A pool robot must know whether it is in water. Two electrodes, 50 mm apart in the floor of its sealed block, sense that; you design the electrode.

It passes through a plastic wall 3 mm thick, with water outside at up to 0.37 bar over the air inside. An O-ring of 4 x 1.5 mm seals it, in a recess 7.9 mm across and 1.15 mm deep in the wall's outer face. Inside, it takes an M4 ring terminal, a spring washer and an M4 nut, 4.9 mm high together. The nut is tightened from inside, with nobody holding the outside; the wall can be moulded to fit your shape there, within 17 mm across and 5 mm high.

Only a tiny sensing current flows. Chlorinated and salt water. 20,000 a year.

The piece is a bolt whose head is the electrode. Stainless 316 stands the water, and at this number it is cold headed from wire with a rolled thread, so little metal is lost.

The head is a hexagon, 11 mm across flats. Set in a matching pocket, it can't turn while the nut is tightened, so no tool is needed outside. It also covers the 7.9 mm recess with 1.5 mm to spare all round, and shuts the O-ring in at 1.15 mm: a squeeze of 23%. At 2.5 mm high, the head leaves its whole face bare to the water.

The stud is 4 mm across and 10 mm long. Wall, terminal, washer and nut take 3 + 4.9 = 7.9 mm, so about 2 mm of thread stands out beyond the nut. The thread starts 2 mm from the head, which keeps it off the O-ring, and the tip is chamfered to start the nut.

The part in CadQuery (millimetres):

```python
"""Contact."""

import math
import cadquery as cq

CONTACT_FLATS = 11
CONTACT_T = 2.5
STUD_D = 4
STUD_L = 10

contact = (
    cq.Workplane("XY")
    .circle(STUD_D / 2)
    .extrude(STUD_L)
    .faces(">Z")
    .edges()
    .chamfer(0.5)
)
hexagon = (
    cq.Workplane("XY")
    .polygon(6, 2 * CONTACT_FLATS / math.sqrt(3))
    .extrude(-CONTACT_T)
)

result = contact.union(hexagon)
```
